This door closes the battery bay under a toy truck. Datum: middle of the tub's underside, x forward, z up.

- Bay mouth: 53 mm along x, 61 mm along y, at z = 0. The tub is 64 mm wide.
- Fixed plates, 1.6 mm thick, lie under the tub before and behind the bay, with edges at x = ±27.8.
- Above the rear plate are two recesses at y = ±14: 7.6 mm wide, 1.8 mm high, reaching back to x = -30.9.
- The front plate has a 6.6 mm slot, open to the bay, that ends round x = 33.5. An M2 thread sits there in the tub.
- The screw is M2 x 6, with a 1.4 mm waist for 2.8 mm under its head. It must stay in the open door.
- The pack, four round cells lying along x, 64 g, 51 mm long and 57.2 mm wide, has its middle at y = 1.5 and its underside at z = 2.4. It lands on the door when the truck falls 0.7 m.
- Splashes and grit; 60,000 a year.

One screw has to hold a door that a falling pack hits from inside. Two tabs therefore hook 1.8 mm over the rear plate, and a 6.2 mm tongue reaches the thread in front.

The door is moulded in PP, which bends before it breaks. The tabs start exactly at the inner face, so the mould parts there and needs no slide.

Two cross ribs at x = ±23.5 stand 2.1 mm high, 0.3 mm short of the pack. They catch the cells by their ends, near the tabs and the screw, rather than in the middle of the span. Three lengthwise ribs, near the gaps between the cells, keep the plate from bowing and pulling its tabs out.

The plate is 1.6 mm thick, with five panels outside thinned to 0.9 mm. The screw hole is 1.7 mm: the waist turns freely in it, and the 2 mm thread cannot drop back through. The tongue takes about half the load, so the fall test must prove it.

The part in CadQuery (millimetres):

```python
"""Battery door. Two tabs hook over the rear plate. A screw holds its tongue, and stays in it: its waist turns free in a hole smaller than its thread.."""

import cadquery as cq

THIN = 0.9

TUB_W = 64
FLOOR_Z = 17
KEEPER_T = 1.6
KEEPER_X = 27.8
SWITCH_X = 33.5
TONGUE_W = 6.2
DOOR_TAB_L = 2.2
DOOR_TAB_Y = 14
DOOR_TAB_W = 7
PACK = (51, 57.2, 14.6)
PACK_PLAY = 0.3
DOOR_RIB_X, DOOR_RIB_H = 23.5, FLOOR_Z - PACK[2] - PACK_PLAY
DOOR_HOLE = 1.7

x0, x1 = -KEEPER_X + 0.4, KEEPER_X - 0.3

plate = (
    cq.Workplane("XY")
    .center((x0 + x1) / 2, 0)
    .rect(x1 - x0, TUB_W - 0.8)
    .extrude(-KEEPER_T)
    .edges("|Z")
    .fillet(1)
)
tongue = (
    cq.Workplane("XY")
    .center((x1 - 3 + SWITCH_X) / 2, 0)
    .slot2D(SWITCH_X - (x1 - 3) + TONGUE_W, TONGUE_W)
    .extrude(-KEEPER_T)
)
tabs = (
    cq.Workplane("XY")
    .pushPoints([(x0 + 1 - DOOR_TAB_L / 2, y) for y in (DOOR_TAB_Y, -DOOR_TAB_Y)])
    .rect(DOOR_TAB_L + 2, DOOR_TAB_W)
    .extrude(THIN)
    .edges("|Z")
    .fillet(0.5)
)
# panels between ribs
panels = (
    cq.Workplane("XY", origin=((x0 + x1 - 1) / 2, 0, -KEEPER_T))
    .rarray(1, 11.6, 1, 5)
    .rect(x1 - x0 - 9, 9.6)
    .extrude(KEEPER_T - THIN)
    .edges("|Z")
    .fillet(2)
)
# ribs that hold the cells up by their ends, close to the tabs and the screw
end_ribs = (
    cq.Workplane("XY")
    .pushPoints([(-DOOR_RIB_X, 2), (DOOR_RIB_X, 2)])
    .rect(1.2, 46)
    .extrude(DOOR_RIB_H)
)
# ribs that keep it from bowing off its tabs
cross_ribs = (
    cq.Workplane("XY")
    .rarray(1, DOOR_TAB_Y, 1, 3)
    .rect(2 * DOOR_RIB_X, 1.2)
    .extrude(DOOR_RIB_H)
)
screw_hole = cq.Workplane("XY").center(SWITCH_X, 0).circle(DOOR_HOLE / 2).extrude(-KEEPER_T)

door = (
    plate.union(tongue)
    .union(tabs)
    .cut(panels)
    .union(end_ribs)
    .union(cross_ribs)
    .cut(screw_hole)
)

result = door
```
